Please design the carrier for five circuit boards in a robot's torso; 300 a year. A technician works on the boards from behind.

The datum is the carrier's middle, seen from behind, y up. It bolts to the front faces of two horizontal T-slot rails, each 20 mm high, at y -240 and 240. The M5 slot nuts sit at x -75 and 75. Side walls stand 140 mm left and right.

Boards, as middle and size:
- power (0, -165), 170 x 100
- navigation (-40, -35), 120 x 100
- voice (66, -35), 56 x 90
- main computer (0, 85), 146 x 102
- lights (0, 194), 100 x 50

Each has M3 holes 5 mm inside its corners. The power board has two more, at (-44, -207) and (20, -143), near its stiff plugs. The boards weigh under 1 kg together. Some leads must pass to the front between the boards.

All five boards fit between the two rails, so one flat sheet on the rails' front faces can hold them, with the rails standing above and below.

The sheet is 2 mm 5052, laser cut, 224 x 510 mm. It reaches past both rails and stays 28 mm clear of each side wall. The weight is small; what bends it is the push of a plug. Both long edges are therefore bent forward into 16 mm lips, away from the boards, where they stiffen the sheet and leave its rear face free.

Each board hole gets a 4.2 mm hole for a clinched M3 standoff: 22 in all, with the two extra ones under the power board's plugs. A technician then needs only a driver from behind. Four 5.5 mm holes take the rail screws.

Two slots of 120 x 18 mm, at y 153 and -100, let leads through in the gaps between the rows of boards.

The model, in CadQuery:

```python
"""Board tray. Z is 0 on the rails and points to the boards; the lips stand away from them."""

import cadquery as cq

CLEARANCE = {3: 3.4, 4: 4.5, 5: 5.5, 6: 6.6, 8: 9}
CLINCH = {3: (4.2, 6.3, 1.5), 4: (5.4, 7.9, 2), 5: (6.4, 8.7, 2)}  # hole, body, height
SHEET_T = 2
RAIL_Z = (375, 520, 1000)
TRAY_Z = 760
TRAY = (224, 510)
TRAY_LIP = 16
TRAY_BOLTS = 75
BOARDS = {"Power board": ((0, -165), (170, 100)), "Navigation computer": ((-40, -35), (120, 100)), "Voice board": ((66, -35), (56, 90)),
          "Main computer": ((0, 85), (146, 102)), "Light board": ((0, 194), (100, 50))}
BOARD_POSTS = {"Power board": [(-44, -42), (20, 22)]}  # two more, where plugs and fuses are pushed in
TRAY_WINDOWS = [(0, 153, 120, 18), (0, -100, 120, 18)]
SIDES = (1, -1)


def corners(x, y):
    return [(i * x, j * y) for i in SIDES for j in SIDES]


def board_holes(name):
    width, height = BOARDS[name][1]
    return corners(width / 2 - 5, height / 2 - 5) + BOARD_POSTS.get(name, [])


BOARD_SCREWS = [(u + x, v + y) for name, ((u, v), _) in BOARDS.items() for x, y in board_holes(name)]
TRAY_RAIL_BOLTS = [(s * TRAY_BOLTS, z - TRAY_Z) for s in SIDES for z in RAIL_Z[1:]]

inside = (
    cq.Workplane("XY", origin=(0, 0, -TRAY_LIP))
    .box(TRAY[0] - 2 * SHEET_T, TRAY[1], TRAY_LIP - SHEET_T, centered=(True, True, False))
    .edges("|Y and >Z").fillet(SHEET_T)
)
tray = (
    cq.Workplane("XY", origin=(0, 0, -TRAY_LIP))
    .box(TRAY[0], TRAY[1], TRAY_LIP, centered=(True, True, False))
    .edges("|Y and >Z").fillet(2 * SHEET_T)
    .cut(inside)
    .faces(">Z").workplane(origin=(0, 0, 0))
    .pushPoints(BOARD_SCREWS).hole(CLINCH[3][0], SHEET_T)
    .faces(">Z").workplane(origin=(0, 0, 0))
    .pushPoints(TRAY_RAIL_BOLTS).hole(CLEARANCE[5], SHEET_T)
)
for x, y, width, height in TRAY_WINDOWS:
    tray = (
        tray.faces(">Z").workplane(origin=(0, 0, 0))
        .center(x, y).slot2D(width, height).cutBlind(-SHEET_T)
    )

result = tray
```
